- The stern plate of a small sea craft has two drain holes low down. This part gives each of them a lasting thread for a plug.
- Plate: ASA, 12 mm thick, with an 18.2 mm hole square to it. The part goes in from outside.
- Plug: DIN 908, M12 × 1.5, stainless steel, threaded 12 mm below its head, on a flat nylon ring 12 × 15.5 × 1.5.
- The plug is taken out with a 6 mm hexagon key after outings, for years.
- Salt water outside, bilge water and sand inside.
- Water must be able to run out through the whole bore.
- Needed: 200 a year.

A thread cut straight into ASA would wear with every opening, and sand would speed that up. So the thread sits in a metal bush, turned and tapped from 316 bar and passivated, which stands salt water next to a stainless plug. Stainless on stainless can gall, though, and sand makes that likelier; a plug that seizes could tear the bush loose from its adhesive. The draining bilge water also leaves sand in the bush's thread. So each time before the plug goes back in, both threads are rinsed clean of sand, and the plug's is coated with a waterproof anti-seize paste.

The body is 18 mm across, 0.1 mm a side under the hole for adhesive, and 12 mm long, so it ends level with the inside of the plate. M12 leaves a 3 mm wall. A flange of 24 × 2 stops it against the outside of the plate, adds bond area, and gives the 15.5 mm sealing ring a flat metal seat.

The thread runs right through. With the 1.5 mm ring in place the plug reaches 10.5 mm into it, and with the plug out the full bore drains. A 0.5 mm chamfer leads the body into its hole.

The part in CadQuery (millimetres):

```python
"""Drain socket."""

import cadquery as cq

PLATE = 12
DRAIN_D = 18
DRAIN_FLANGE = (24, 2)

DRAIN_SOCKET = [(6, -PLATE), (DRAIN_D / 2 - 0.5, -PLATE), (DRAIN_D / 2, 0.5 - PLATE), (DRAIN_D / 2, 0), (DRAIN_FLANGE[0] / 2, 0), (DRAIN_FLANGE[0] / 2, DRAIN_FLANGE[1]), (6, DRAIN_FLANGE[1])]

# M12 x 1.5
result = cq.Workplane("XZ").polyline(DRAIN_SOCKET).close().revolve(360, (0, 0), (0, 1))
```
